- Body of a hand-worked paste printer: carries the sliding table, two hinge posts and three table adjusters. 600 a year.
- Datum: on the top face, below the middle of the table; x lengthwise, y across.
- Posts, 21.96 mm shank, at (-304, ±130). Nuts 38 mm across can come down to the top face.
- Two 8 mm sole plates are welded inside; their top faces lie 40 mm below the datum.
- Three 8 mm ribs run across at x = -255, -45 and 45, from the underside of the top to the sole plates, and are welded to both.
- Eight table pads at x = ±45 and ±165, y = ±130: 22 mm heads, 15.9 mm necks. They must lie level.
- Drive pins, 8 mm: at (±130, -110) moving ±5 in y, and at (160, 0) moving ±5 in x.
- Adjuster screws, 8 mm, 12 mm below the datum: through faces at y = -150 (x = ±130) and x = 200 (y = 0). Each has two M4 screws 27 mm apart.
- M6 lock stud at (0, -130), moving up to 10 in x and 5 in y, the two together never more than 10.
- Load: 100 N down on the table. Solder paste and alcohol.

The adjusters need upright faces on two sides and the pads need a flat top, so this is a tray of 3 mm S235, laser cut and folded on all four sides. At 600 a year that needs no pattern or die of its own.

The end face at x = 200 is given. At the other end the post nuts reach x = -323, so the tray runs to -328 and is 528 long. It is 48 deep: 40 to the sole plates plus their 8, which ends both flush.

The end walls fold in between the side walls, with a relief at each corner so that the bends do not tear into each other. The adjusters' holes in the walls are drilled after folding: the 9 mm ones end 1.5 mm from the bend, and cut in the flat they would be drawn out of round.

Welding pulls the top out of flat. The pad seats, 23 across and 1 deep, are therefore cut level afterwards, and the 22 mm post holes are finished then too. The drive slots are 20 x 9, which leaves each pin 1 mm at the ends of its travel. Powder coat keeps paste and alcohol off the steel. The pad seats, their 16 mm holes and the post holes are masked for it: a coat of 0.08 mm would close the post holes to 21.84, too tight for the 21.96 shanks, and the pad holes to 15.84, too tight for the 15.9 necks.

The model, in CadQuery:

```python
"""Base."""

import cadquery as cq

M4 = 4
M5 = 5
M6 = 6
M8 = 8
CLEAR = {M4: 4.5, M5: 5.5, M6: 6.6, M8: 9}
BASE_L, BASE_W, BASE_H, BASE_FRONT = 528, 300, 48, 200
BASE_X = BASE_FRONT - BASE_L / 2
SHEET, BEND_R, CORNER_GAP = 3, 3, 0.5
FOLD = SHEET + BEND_R
RELIEF_W, RELIEF_L = SHEET, FOLD + SHEET / 2  # corner reliefs
RIB_XS = (-255, -45, 45)
PAD_HOLE, PAD_SEAT_D, PAD_SEAT_DEPTH, PAD_Y = 16, 23, 1, 130  # seats are cut level after welding
PADS = [(x, y) for x in (-165, *RIB_XS[1:], 165) for y in (-PAD_Y, PAD_Y)]
LOCK_AT = (0, -PAD_Y)
LOCK_WINDOW = (27, 17)  # clears the stud with all three adjusters at their ends
ADJUST_X = 130
ADJUST_DROP = 12
TRAVEL = 5
FLANGE_SCREWS = 27
WALL_HOLE = 9
RUNNER_PIN_AT = 31
RUNNER_IN = SHEET + 1 + TRAVEL
DECK_SLOT = (20, 9)
DRIVE_IN = RUNNER_IN + RUNNER_PIN_AT
WALLS = [  # on the walls, under the deck: z points outward, y up
    cq.Plane((-ADJUST_X, -BASE_W / 2, -ADJUST_DROP), (1, 0, 0), (0, -1, 0)),
    cq.Plane((ADJUST_X, -BASE_W / 2, -ADJUST_DROP), (1, 0, 0), (0, -1, 0)),
    cq.Plane((BASE_FRONT, 0, -ADJUST_DROP), (0, 1, 0), (1, 0, 0)),
]
DRIVES = [  # x and y of each drive pin, and the heading of its screw
    (-ADJUST_X, DRIVE_IN - BASE_W / 2, 90), (ADJUST_X, DRIVE_IN - BASE_W / 2, 90), (BASE_FRONT - DRIVE_IN, 0, 0)]
POST_X = -304
POST_Y = 130
POST_D = 22


def folded_section(plane, width):
    """The deck with a wall folded down at each side."""
    side = width / 2
    return (
        cq.Workplane(plane, origin=(BASE_X, 0, 0))
        .moveTo(-side, -BASE_H)
        .lineTo(-side, -FOLD)
        .tangentArcPoint((FOLD, FOLD))
        .lineTo(side - FOLD, 0)
        .tangentArcPoint((FOLD, -FOLD))
        .lineTo(side, -BASE_H)
        .lineTo(side - SHEET, -BASE_H)
        .lineTo(side - SHEET, -FOLD)
        .tangentArcPoint((-BEND_R, BEND_R))
        .lineTo(FOLD - side, -SHEET)
        .tangentArcPoint((-BEND_R, -BEND_R))
        .lineTo(SHEET - side, -BASE_H)
        .close()
    )


base = folded_section("YZ", BASE_W).extrude(BASE_L / 2, both=True)

# The end walls fold in between the side walls, with a relief at each corner
base = base.cut(
    cq.Workplane("XY", origin=(BASE_X, 0, 0))
    .rarray(BASE_L - RELIEF_L, 1, 2, 1)
    .rect(RELIEF_L, BASE_W - 2 * FOLD)
    .extrude(-SHEET)
)
base = base.union(folded_section("XZ", BASE_L).extrude(BASE_W / 2 - FOLD - RELIEF_W, both=True))
base = base.union(
    cq.Workplane("XY", origin=(BASE_X, 0, -BASE_H))
    .rarray(BASE_L - SHEET, 1, 2, 1)
    .rect(SHEET, BASE_W - 2 * (SHEET + CORNER_GAP))
    .extrude(BASE_H - FOLD - RELIEF_W)
)

base = (
    base.copyWorkplane(cq.Workplane("XY"))
    .pushPoints([(POST_X, -POST_Y), (POST_X, POST_Y)])
    .circle(POST_D / 2)
    .cutBlind(-SHEET)
    .pushPoints([LOCK_AT])
    .slot2D(*LOCK_WINDOW)
    .cutBlind(-SHEET)
)
for x, y, heading in DRIVES:
    base = base.pushPoints([(x, y)]).slot2D(*DECK_SLOT, angle=heading).cutBlind(-SHEET)
base = base.pushPoints(PADS).cboreHole(PAD_HOLE, PAD_SEAT_D, PAD_SEAT_DEPTH, depth=SHEET)

for wall in WALLS:
    base = (
        base.copyWorkplane(cq.Workplane(wall))
        .pushPoints([(0, 0)])
        .hole(WALL_HOLE, SHEET)
        .rarray(FLANGE_SCREWS, 1, 2, 1)
        .hole(CLEAR[M4], SHEET)
    )

result = base
```
